On one side of a mains solenoid's coil, the soldered joints, a thermal fuse and two crimped lead terminals lie right over the fine enamelled turns, and something must keep them apart at 242 V and about 90 °C. That side of the winding is flat for 4.8 mm either way from its middle, then curves away at 6.7 mm radius; the coil's flanges stand 24.3 mm apart. The terminals are 2.8 mm wide, centred 4.5 mm either side of the middle, with grips 3.7 mm across at one end, and a tape binds everything down afterwards; 100,000 coils are made a year.

A thin film that sticks where it is laid is enough, since the tape does the holding. I use self-adhesive class B polyester, 0.3 mm thick: it resists a sharp solder point, yet bends round the winding's shoulders.

It is 24.3 mm long, the full distance between the flanges, so no joint can find bare turns at either end. The terminals' outer edges lie 5.9 mm from the middle and their grips reach 6.35 mm. A width of 16 mm therefore carries the film 2.1 mm past the terminals and 1.65 mm past the grips. The corners have a 1 mm radius, so that they don't lift.

The outline is a plain rectangle, cut on a steel-rule die.

The model, in CadQuery:

```python
"""Lead pad."""

import cadquery as cq

CORNER_R = 1
POLE_W = 7
WINDOW_END = 35.5
CLIP_ROOM = 1.5
BOBBIN_FRONT = POLE_W + CLIP_ROOM
CHEEK_T = 1.5
REAR_CHEEK_T = 1.2
COIL_FRONT, COIL_END = BOBBIN_FRONT + CHEEK_T, WINDOW_END - REAR_CHEEK_T
COIL_L = COIL_END - COIL_FRONT
PAD_W, PAD_T = 16, 0.3  # from flange to flange, under all the joints

result = (
    cq.Workplane("XY")
    .rect(PAD_W, COIL_L)
    .extrude(PAD_T)
    .edges("|Z")
    .fillet(CORNER_R)
)
```
